- 4,000 a year; two go on each robot's tray hinge.
- The hinge shaft is 11.96 mm across. A lever and two arms are keyed to it, with 48.0 mm from face to face in both gaps. This part keeps those gaps.
- The row is closed by circlips at its ends, and it must still go together when all its lengths are at their upper limits.
- The keyways in lever and arms are open at their faces and reach 7.8 mm from the axis. No key may creep out.
- It turns with the shaft. Axial load: 10 N when the robot accelerates, 50 N in a knock.
- Dry hall.

With 50 N at most, strength doesn't matter: the ring's 84 mm² sees 0.6 MPa. What counts is length and price, so it is 6061 tube, drilled out to 12.2 mm and faced to length.

I make it 47.9 mm long, +0/−0.1 mm, for the 48.0 mm gap. These limits must stand on the drawing: at the usual ±0.3 mm a spacer could be 48.2 mm long, and the row wouldn't close. Within them, two spacers leave at least 2 × 0.1 = 0.2 mm. Lever and arms, ground to thickness and at most 0.03 mm over with their plating, take 3 × 0.03 = 0.09 mm of that. The other 0.11 mm is for the spacing of the circlip grooves, 124 mm between their inner walls. The shaft's drawing must hold that to ±0.1 mm, so that the circlips snap in; the usual ±0.5 mm is too wide. A spacer at its lower limit leaves 0.2 mm in its gap, which is too little to matter for the arms' places. Both gaps are alike, so one part serves both.

The bore clears the shaft by 0.24 mm and slides on by hand. The outside is 16 mm: its 8 mm radius reaches just past the keyways' 7.8 mm, so the faces shut the keys in.

The model, in build123d:

```python
"""Hinge spacer."""

from build123d import *

ARM_X = (48, 104)
ARM_T = 8
HINGE_SPACER_BORE, HINGE_SPACER_D, HINGE_SPACER_PLAY = 12.2, 16, 0.1
HINGE_SPACER_L = ARM_X[1] - ARM_X[0] - ARM_T - HINGE_SPACER_PLAY


def outline(corners):
    """A sketch through corners (u, v) or (u, v, radius)."""
    turning = sum(a[0] * b[1] - b[0] * a[1] for a, b in zip(corners, [*corners[1:], corners[0]]))
    with BuildSketch() as sketch:
        Polygon(*[c[:2] for c in corners][::1 if turning > 0 else -1], align=None)
        for u, v, radius in (c for c in corners if len(c) == 3):
            fillet(sketch.vertices().sort_by_distance((u, v, 0))[0], radius)
    return sketch.sketch


def turned(corners):
    """A solid of revolution about Z through corners (r, z) or (r, z, radius)."""
    with BuildPart() as solid:
        revolve(Plane.XZ * outline(corners), Axis.Z)
    return solid.part


bore = HINGE_SPACER_BORE
outside = HINGE_SPACER_D
length = HINGE_SPACER_L

result = turned([(bore / 2, 0), (outside / 2, 0), (outside / 2, length), (bore / 2, length)])
```
